A reducer's thin steel cup is held on a robot joint's output flange by six M3 cap screws on a 12.5 mm circle, and this plate spreads their force over the cup's floor. With the cup's inner floor as zero and rearward positive, a 6.99 mm spigot stands up to 1.5 mm, the cup's stiff boss is 18 mm across with a flexing diaphragm outside it, and the wave generator turns from 5.5 mm on; the screw heads are 5.5 mm across and 3 mm high. Each screw pulls with 3.3 kN so that friction carries 10.5 N m, in grease; the yearly quantity is 1,500.

Under each head the pressure is 3,330 N over 15.7 mm² (5.5 mm head, 3.2 mm hole), or 212 N/mm². That is about three quarters of the yield of 6061-T6 aluminium, so for more reserve the plate is 420 stainless, turned, drilled in a jig, tumbled and passivated.

The outside is 18 mm, the same as the cup's boss and just enough for the heads, which reach a radius of 9 mm. A larger plate would press on the diaphragm. The edge toward the diaphragm has a 0.3 mm chamfer, so no sharp corner bears where the cup begins to flex.

At 1.5 mm thick, the plate ends flush with the spigot, and the screw heads stop 1.0 mm short of the wave generator. The 7 mm bore centres it on the spigot.

CAD program (CadQuery, mm):

```python
"""Cup clamp."""

import cadquery as cq

LEAD = 0.3
CUP_SCREWS = (12.5, 6, 30)
CLEAR = {1.6: 1.8, 2: 2.2, 2.5: 2.7, 3: 3.2}
CUP_SCREW = (3, 8)
CUP_PILOT_D = 7
CLAMP_D, CLAMP_T = 18, 1.5

screw_circle_d, screw_count, screw_start = CUP_SCREWS

clamp = (
    cq.Workplane("XY")
    .circle(CLAMP_D / 2)
    .circle(CUP_PILOT_D / 2)
    .extrude(CLAMP_T)
    .faces("<Z")
    .edges()
    .chamfer(LEAD)
    .faces(">Z")
    .workplane(origin=(0, 0, 0))
    .polarArray(screw_circle_d / 2, screw_start, 360, screw_count)
    .hole(CLEAR[CUP_SCREW[0]])
)

result = clamp
```
